Design the sliding catch that locks a relay socket onto a 35 mm rail: it must snap behind a 1.0 mm thick lip by itself, take out the rattle, and draw back 2 mm with a screwdriver at up to 20 N. In the socket's frame (x along it, z up from the foot) the rail recess ends at x 59.0 and the lip's front face bears at z 3.4, with the rail's edge about 0.3 mm short of the recess end. The catch slides in a slot 7.0 mm wide with a groove 11.0 mm wide from z 1.4 to 3.4, which begins at x 60.0 and runs outward, and passes through an opening 7.0 mm wide in an end wall between x 83.1 and 84.1, where a fixed tongue 1.4 mm wide backs a coil spring of 2.3 mm diameter and 13.0 mm fitted length. The opening is 3.45 mm high and open at the foot: at assembly the housing, with this wall and its tongue, comes down over the catch and spring. We make 300,000 a year.

It slides on plastic for life without grease, so it is acetal, injection moulded in a plain two-plate mould with no slides.

The nose reaches 1.9 mm into the recess and has a sloped underside, so the lip drives it back as the socket is pressed on. Behind the nose a 45° wedge bears on the rail's edge. The spring's push then also lifts the lip against the recess floor, which stops the rattle.

Wings 10.6 mm wide and 1.7 thick run in the groove and carry any pull on the socket. Their ends meet the end wall after 2.0 mm of travel. Outside, a tail 9.0 mm wide is too broad for the opening and stops the catch going in too far. It stands 3.0 mm out and has a 1.5 x 4.6 mm eye for the screwdriver. The spring lies in an open trough, with a slot at its end for the tongue, and a second pocket cores the thick body.

The model, in build123d:

```python
"""Latch, shut, in the socket's frame, with y 0 at the middle of the width."""

from math import radians, tan
from build123d import *

LENGTH = 84.1
WALL = 1.0
DRAFT = 0.5
EDGE_BREAK = 0.25
RAIL_X = 23.6
RAIL_W = 35.4
RAIL_Z = 3.4
RAIL_SLOT = 1.2
NOSE_REACH = 1.9
WEDGE, HEEL_REACH = 0.5, 0.45  # the sprung latch wedges the rail's lips against the recess floor
FIT = 0.1
SEAT = 0.15
PLAY = 0.2
CORNER_R = 0.5
RAIL_END, LIP_Z = RAIL_X + RAIL_W, RAIL_Z - RAIL_SLOT
LEAD_IN = 0.4
LATCH_Z, LATCH_TOP, TAIL_L, TAIL_W = 0.05, 3.2, 3.0, 9.0
LATCH_W, WING_W, WING_Z, TRAVEL, TONGUE_W, EYE_L, EYE_W = 6.6, 10.6, 1.5, 2.0, 1.4, 1.5, 4.6
SPRING_D = 2.3
SPRING_L = 13.0
TONGUE_X = LENGTH - WALL
ALONG_X = (Align.MIN, Align.CENTER, Align.MIN)
FROM_LEFT = (Align.MIN, Align.CENTER)


def lean(height):
    return height * tan(radians(DRAFT))


tip, heel, wing_x, spring_x = RAIL_END - NOSE_REACH, RAIL_END - HEEL_REACH, RAIL_END + WALL + SEAT, TONGUE_X - SPRING_L
with BuildPart() as latch:
    with BuildSketch(Plane.XZ):
        Polygon((tip, LIP_Z), (tip, LIP_Z - 0.4), (RAIL_END, LATCH_Z), (LENGTH, LATCH_Z), (LENGTH, LATCH_TOP),
                (heel, LATCH_TOP), (heel, LIP_Z + WEDGE), (heel - WEDGE, LIP_Z), align=None)
    extrude(amount=LATCH_W / 2, both=True)
    with Locations((wing_x, 0, WING_Z)):  # the wings' ends stop it at full travel
        Box(TONGUE_X - lean(LATCH_TOP) - TRAVEL - wing_x, WING_W, LATCH_TOP - WING_Z, align=ALONG_X)
    with BuildSketch(Plane.XY.offset(LATCH_Z)) as tail:
        with Locations((LENGTH, 0)):
            Rectangle(TAIL_L, TAIL_W, align=FROM_LEFT)
        fillet(tail.vertices().group_by(Axis.X)[-1], 1.2)
    extrude(amount=LATCH_TOP - LATCH_Z)
    chamfer([edge for edge in latch.edges().filter_by(Plane.XY) if edge.center().X > LENGTH + FIT], EDGE_BREAK)
    with BuildSketch(Plane.XZ.offset(LATCH_W / 2)), Locations((LENGTH, LATCH_TOP)):  # lead-in for the housing's end wall
        Polygon((0, 0), (0, -2 * LEAD_IN), (LEAD_IN, 0), align=None)
    mirror(extrude(amount=TAIL_W, dir=(0, -1, 0), mode=Mode.SUBTRACT), about=Plane.XZ, mode=Mode.SUBTRACT)
    with BuildSketch():  # screwdriver eye, and a slot for the housing's tongue
        with Locations((LENGTH + 0.3, 0)):
            RectangleRounded(EYE_L, EYE_W, 0.3, align=FROM_LEFT)
        with Locations((TONGUE_X - TRAVEL - PLAY, 0)):
            Rectangle(TRAVEL + WALL + EYE_L, TONGUE_W + 2 * PLAY, align=FROM_LEFT)
    extrude(amount=LATCH_TOP, mode=Mode.SUBTRACT)
    with BuildSketch(Plane.XY.offset(LATCH_TOP - SPRING_D)):  # spring trough and core
        with Locations((spring_x, 0)):
            Rectangle(SPRING_L + PLAY, SPRING_D + PLAY, align=FROM_LEFT)
        with Locations(((heel + spring_x) / 2, 0)):
            RectangleRounded(spring_x - heel - 3 * WALL, LATCH_W - 2.5 * WALL, CORNER_R)
    extrude(amount=SPRING_D, mode=Mode.SUBTRACT)

result = latch.part
```
